One piece must join a servo's gear train to its horn, turn its position sensor and limit its travel. Heights in mm from the foot of the fixed journal on its axis.

- Journal 3.0 across, 3.1 high. Bearing bore 5.0, from 5.5 to 7.5. Cover hole 6.2 across, up to 8.4.
- Pinion, centres 7.0: 7 teeth, module 0.55, 22.5°, shift 0.25, tip radius 2.6, from −0.45 to 5.35. Reduction 18:7. A 10.5 wheel turns with it below −0.45.
- Sensor shaft 1.5, flatted to 1.1 from 3.0 up to 4.8; no play allowed.
- Fixed wall, face 1.1 from the axis on the pinion's side, top at −0.3: stop at ±90°.
- Horn: 25-tooth spline, 4.9 over tips, 4.4 at roots, from 8.6 to 12.2; screw 2.0, its tip at 7.2.
- Case walls 5.58 either side.
- At stall 0.275 N m, and 46 N sideways at 12.45. 100,000 a year.

I mould wheel, shaft and spline in one piece of unfilled acetal, so no joint between them has to pass the 0.275 N m. In the spline's root section, hollowed by the screw, that torque gives about 17 MPa and the side load 22 MPa.

The wheel has 18 teeth, 5.35 mm wide, and a tip radius of 5.43 mm, which leaves 0.15 mm to the walls. Above it a 5.8 mm shoulder supports the bearing's inner ring on a seat 0.03 mm tight.

The stop lug hangs 1.3 mm under the wheel, on the side away from the pinion. Within ±90° it never reaches the neighbouring wheel. The teeth above it never mesh, so the gap between them is filled and backs the lug.

From below, a 3.07 mm bore runs on the journal and a flatted hole takes the sensor shaft. A small crush rib presses flat on flat and removes the play. From above, a 1.7 mm pilot takes the screw.

The part in CadQuery (millimetres):

```python
"""Output gear."""

from math import acos, cos, pi, radians, sin, tan
import cadquery as cq

LEAD_IN = 0.3
PLAY = 0.05  # at locating faces


class STAGE_4:
    centres, module, angle = 7.0, 0.55, 22.5
    pinion, wheel, shift = 7, 18, 0.25
    pinion_tip, wheel_tip = 2.6, 5.43
    backlash, clearance, toward = 0.055, 0.16, 180


OUTPUT_Z, OUTPUT_FACE = 21.6, 5.35
OUTPUT_END_PLAY = 0.1
DIMPLES, DIMPLE_D, DIMPLE_DEPTH = 3, 1.1, 0.3  # for the stubs of each gear's gates
OUTPUT_GATE_R = 1.6
JOURNAL_D = 3.0
JOURNAL_PLAY = 0.07
JOURNAL_TOP = 24.7
SPLINE_TEETH = 25  # the 5 mm, 25-tooth spline of micro servos (B25T), not the 6 mm one of standard servos
SPLINE_D, SPLINE_ROOT, SPLINE_Z, SPLINE_TOP = 4.9, 4.4, 30.2, 33.8
SHOULDER_D = 5.8  # under the bearing's inner ring
LUG_IN, LUG_OUT, LUG_W, LUG_H = 3.5, 5.2, 2.2, 1.3  # under the output wheel
HORN_PILOT, HORN_PILOT_DEPTH = 1.7, 5.9
HORN_ANGLE = 45
BEARING_BORE = 5.0
BEARING_W = 2.0
BEARING_Z = 27.1
BEARING_GRIP = 0.03
POT_SHAFT, POT_FLAT, POT_SHAFT_TOP = 1.5, 1.1, 26.4
KEY_RIB_R, KEY_CRUSH = 0.25, 0.05  # crush rib in the output gear, which keeps flat on flat without play


def polar(r, angle):
    return (r * cos(angle), r * sin(angle))


def involute(angle):
    return tan(angle) - angle


def base_radius(stage, teeth):
    return stage.module * teeth / 2 * cos(radians(stage.angle))


def pinion_spread(stage):
    """Half the angle of a pinion's tooth on its base circle."""
    return (pi / 2 + 2 * stage.shift * tan(radians(stage.angle))) / stage.pinion + involute(radians(stage.angle))


def wheel_spread(stage):
    teeth = stage.pinion + stage.wheel
    working_angle = acos(base_radius(stage, teeth) / stage.centres)
    return (pi + teeth * (involute(working_angle) - stage.backlash / stage.centres / 2) - stage.pinion * pinion_spread(stage)) / stage.wheel


def gear_outline(stage, teeth, spread, tip, mating_tip, first):
    """Involute spur teeth, each root one arc that is tangent to both flanks; the first tooth stands at that angle."""
    base, pitch = base_radius(stage, teeth), 2 * pi / teeth
    slope = lambda r: acos(min(base / r, 1))
    half = lambda r: spread - involute(slope(r))
    gap = lambda r: pitch / 2 - half(r)
    root = lambda r: r * (cos(slope(r)) - sin(gap(r))) / cos(slope(r) + gap(r))
    foot = tip
    while root(foot) > stage.centres - mating_tip - stage.clearance * stage.module:
        foot -= 0.002
    flank = [base / cos(slope(foot) + k * (slope(tip) - slope(foot)) / 4) for k in range(5)]
    flank[0] = foot
    outline = cq.Workplane("XY").moveTo(*polar(foot, radians(first) - half(foot)))
    for k in range(teeth):
        middle = radians(first) + k * pitch
        rise = [polar(r, middle - half(r)) for r in flank]
        fall = [polar(r, middle + half(r)) for r in flank]
        outline = (
            outline.threePointArc(rise[1], rise[2])
            .threePointArc(rise[3], rise[4])
            .lineTo(*fall[4])
            .threePointArc(fall[3], fall[2])
            .threePointArc(fall[1], fall[0])
            .threePointArc(polar(root(foot), middle + pitch / 2), polar(foot, middle + pitch - half(foot)))
        )
    return outline.close()


def wheel_outline(stage):
    return gear_outline(stage, stage.wheel, wheel_spread(stage), stage.wheel_tip, stage.pinion_tip, stage.toward + 180 + 180 / stage.wheel)


def spline_points(turn):
    pitch = 2 * pi / SPLINE_TEETH
    tooth = ((SPLINE_ROOT, -0.4), (SPLINE_D, -0.1), (SPLINE_D, 0.1), (SPLINE_ROOT, 0.4))
    return [polar(d / 2, radians(turn) + (k + at) * pitch) for k in range(SPLINE_TEETH) for d, at in tooth]


def flatted_shaft(play, length):
    """The potentiometer shaft's keyed end."""
    flat = cq.Workplane("XY", origin=(POT_FLAT - POT_SHAFT / 2, 0, 0)).box(
        POT_SHAFT, 2 * POT_SHAFT, length, centered=(False, True, False)
    )
    return cq.Workplane("XY").circle((POT_SHAFT + play) / 2).extrude(length).cut(flat)


def turned(*points):
    """A solid of revolution about z, from its (r, z) profile."""
    return cq.Workplane("XZ").polyline(points).close().revolve(360, (0, 0, 0), (0, 1, 0))


def socket(d, depth, lead_in=LEAD_IN / 2):
    """The room of a flat-bottomed hole with a lead-in, from z = 0 upward."""
    return turned((0, 0), (d / 2 + lead_in, 0), (d / 2, lead_in), (d / 2, depth), (0, depth))


spline_z, top = SPLINE_Z - OUTPUT_Z, SPLINE_TOP - OUTPUT_Z
gear = wheel_outline(STAGE_4).extrude(OUTPUT_FACE)

# shoulder and seat of the bearing, and the spline
seat_r = (BEARING_BORE + BEARING_GRIP) / 2
gear = gear.union(
    turned(
        (0, 0),
        (SHOULDER_D / 2, 0),
        (SHOULDER_D / 2, BEARING_Z - OUTPUT_Z),
        (seat_r, BEARING_Z - OUTPUT_Z),
        (seat_r, BEARING_Z + BEARING_W - OUTPUT_Z),
        (SPLINE_D / 2 + PLAY / 2, spline_z),
        (0, spline_z),
    )
)
gear = gear.union(
    cq.Workplane("XY", origin=(0, 0, spline_z)).polyline(spline_points(HORN_ANGLE)).close().extrude(top - spline_z)
)
gear = gear.cut(
    turned((SPLINE_D / 2 + PLAY, top), (SPLINE_D / 2 + PLAY, top - LEAD_IN - PLAY), (SPLINE_D / 2 - LEAD_IN, top))
)

# stop lug, under a blank sector that never meets the pinion
gear = gear.union(
    cq.Workplane("XY", origin=(-LUG_OUT, 0, -LUG_H)).box(
        LUG_OUT - LUG_IN, LUG_W, OUTPUT_FACE + LUG_H, centered=(False, True, False)
    )
)

# notches in the spline's end for the stubs of the gates
notch = cq.Workplane("XY", origin=(OUTPUT_GATE_R, 0, top - DIMPLE_DEPTH)).box(
    SPLINE_D / 2, DIMPLE_D, DIMPLE_DEPTH, centered=(True, True, False)
)
for k in range(DIMPLES):
    gear = gear.cut(notch.rotate((0, 0, 0), (0, 0, 1), k * 360 / DIMPLES))

# lower bearing, key for the potentiometer, pilot for the horn screw
gear = gear.cut(socket(JOURNAL_D + JOURNAL_PLAY, JOURNAL_TOP + OUTPUT_END_PLAY - OUTPUT_Z))
key_depth = POT_SHAFT_TOP + LEAD_IN - OUTPUT_Z
rib = cq.Workplane("XY", origin=(KEY_CRUSH - KEY_RIB_R - POT_SHAFT / 2, 0, 0)).circle(KEY_RIB_R).extrude(key_depth)
gear = gear.cut(flatted_shaft(2 * PLAY, key_depth).cut(rib))
gear = gear.cut(
    socket(HORN_PILOT, HORN_PILOT_DEPTH, LEAD_IN).rotate((0, 0, 0), (1, 0, 0), 180).translate((0, 0, top))
)

result = gear
```
